- The seat for a recording camera (38 mm cube, 75 g), held by a 12 mm strap that runs up and down the slope.
- Datum: middle of the plate; x across, y up the slope, z square to it.
- It sits between two upright cheeks, 1.5 mm thick, which can be slotted. Screws pull them toward spacers 22.0 mm long. The cheeks rise above the plate, to z = 2.6 along the slope and to z = 4.6 round the upper spacer.
- The upper spacer, 5 mm in diameter, runs across at y = 13.4, z = 1.9. The lower one is at y = -2.8, z = -6.2.
- The plate must not rattle or turn.
- Camera load: 8 N in any direction.
- First used in cheap bench sets that stay on the ground, later in flying frames from the same drawing; 2,000 a year.

To stop any rattle, the plate takes the squeeze of the screws. It is 22.1 mm wide, 0.1 mm more than the spacers, so the cheeks clamp it first. A tab 8.6 mm wide on each side enters its cheek and keeps the plate from turning. Round reliefs of 1.1 mm radius at the tab roots let the cheeks seat flat.

The length is 21.2 mm, which stops just short of the upper spacer. Two slots of 13.5 x 4.5 mm, 8 mm apart, pass the 12 mm strap round a 3.5 mm web.

The bare plate does not seat the camera: 38 mm wide, it would land on the cheeks, which rise up to 3.8 mm above the plate's upper face. So a firm rubber pad of 20 x 18 mm, 5 mm thick, comes with the plate and lies between it and the camera. A groove along the pad's underside, 13 mm wide and 2 mm deep, leaves room for the strap, which crosses over the web and runs out below the plate. The camera's centre is then 0.75 + 5 + 19 = 24.75 mm above the plate's middle. The model below is of the plate alone; the pad is a separate piece.

Across the middle, 9.8 mm of width is left between slots and hollowed ends. With 8 N at mid-span that section sees 44 N mm / 3.7 mm³, or 12 MPa. A sideways 8 N at the camera's centre, about 25 mm above the plate, gives up to 99 N mm, or 27 MPa. Phenolic laminate of 1.5 mm carries either, and its price suits the bench set; the flying frame uses carbon-epoxy. It is routed from one side only.

The model, in CadQuery:

```python
"""Bracket plate. Sloping seat of the recording camera, tabbed into both cheeks and clamped between them.

Here z = 0 is the plate's underside, 0.75 mm below the brief's datum.
A separate rubber pad, 5 mm thick, holds the camera clear of the cheeks.
"""

import cadquery as cq

LEAD_IN = 0.3  # radius of the outside corners of plate and tabs
THIN_T = 1.5  # of this plate and of the cheeks
SQUEEZE = 0.1  # by which shoulders exceed the gap that the screws close on them
CROSS_L = 22
BRACKET_W, BRACKET_L = CROSS_L + SQUEEZE, 21.2  # the cheeks clamp the plate before they seat on the spacers
BRACKET_SLOT_PITCH, BRACKET_SLOT_L, BRACKET_SLOT_W = 8, 13.5, 4.5
BRACKET_HOLLOW_W, BRACKET_HOLLOW_DEPTH = 13, 1.2
BRACKET_TAB_W, BRACKET_RELIEF_R = 8.6, 1.1

hollow_r = (BRACKET_HOLLOW_W**2 / 4 + BRACKET_HOLLOW_DEPTH**2) / (2 * BRACKET_HOLLOW_DEPTH)
x, y = BRACKET_W / 2, BRACKET_L / 2
tab_x, tab_y = CROSS_L / 2 + THIN_T, BRACKET_TAB_W / 2
r = BRACKET_RELIEF_R

plate = (
    cq.Workplane("XY")
    .moveTo(-x, y)
    .lineTo(x, y)
    .lineTo(x, tab_y + 2 * r)
    .threePointArc((x - r, tab_y + r), (x, tab_y))
    .lineTo(tab_x, tab_y)
    .lineTo(tab_x, -tab_y)
    .lineTo(x, -tab_y)
    .threePointArc((x - r, -tab_y - r), (x, -tab_y - 2 * r))
    .lineTo(x, -y)
    .lineTo(-x, -y)
    .lineTo(-x, -tab_y - 2 * r)
    .threePointArc((-x + r, -tab_y - r), (-x, -tab_y))
    .lineTo(-tab_x, -tab_y)
    .lineTo(-tab_x, tab_y)
    .lineTo(-x, tab_y)
    .threePointArc((-x + r, tab_y + r), (-x, tab_y + 2 * r))
    .close()
    .extrude(THIN_T)
    .edges("|Z")
    .edges(">X or <X or >Y or <Y")
    .fillet(LEAD_IN)
)
plate = (
    plate.rarray(1, BRACKET_L + 2 * (hollow_r - BRACKET_HOLLOW_DEPTH), 1, 2)
    .circle(hollow_r)
    .cutThruAll()
)
plate = (
    plate.rarray(1, BRACKET_SLOT_PITCH, 1, 2)
    .slot2D(BRACKET_SLOT_L, BRACKET_SLOT_W)  # for the recording camera's strap
    .cutThruAll()
)

result = plate
```
